Ball screw support, clamping piece for either side of the bearings.

- The screw turns at up to 3,000 rpm in a pair of 12 × 32 × 10 mm angular contact bearings. Their inner rings have shoulders 19 mm across.
- Measured from the pair's faces: on the ball track side, the screw's 16 mm shoulder stands 6 mm off; the track, of 5 mm lead with 3.175 mm balls, runs out through it. On the other side, the M12 × 1 thread stops 3 mm short of the bearing, and a 21 mm locknut clamps the stack.
- The journal is 12 mm.
- On the track side the piece turns inside a fixed 19 mm hole, on the nut side inside a 26 mm one.
- Thrust is 4.07 kN at peak drive, and up to 12 kN when the leg hits its end stop.
- One piece should serve both sides: two per screw, 720 a year.

The piece carries thrust from the screw's small shoulder into the bearing's inner ring, and on the other side it bridges the end of the thread. A plain ring does both, so one part turned from C45 bar serves twice.

Its length is 6 mm, the gap at the screw's shoulder. On the nut side this keeps the locknut 3 mm clear of the thread's end. The outside is 18 mm, which covers most of the inner ring's shoulder and leaves 0.5 mm all round in the 19 mm hole. The bore is 12.05 mm, to slide on the journal.

The smallest contact is against the 16 mm shoulder. Inside the 0.3 mm edge chamfer a whole shoulder would have about 75 mm², but the ball track, some 3.3 mm wide and 1.5 mm deep in each 5 mm of lead, takes about 35 mm² of it. On the 40 mm² left, a 12 kN stop presses at about 300 MPa. Normalised C45 yields at about 305 MPa, so it bears the stop with next to nothing in hand; peak drive presses at about 100 MPa.

The part in CadQuery (millimetres):

```python
"""Screw collar."""

import cadquery as cq

THRUST_BORE = 12
COLLAR_D, COLLAR_L = 18, 6


def ring(outside, bore, length, edge=0.3):
    return (
        cq.Workplane("XY")
        .circle(outside / 2)
        .circle(bore / 2)
        .extrude(length)
        .edges("%CIRCLE")
        .chamfer(edge)
    )


result = ring(COLLAR_D, THRUST_BORE + 0.05, COLLAR_L)
```
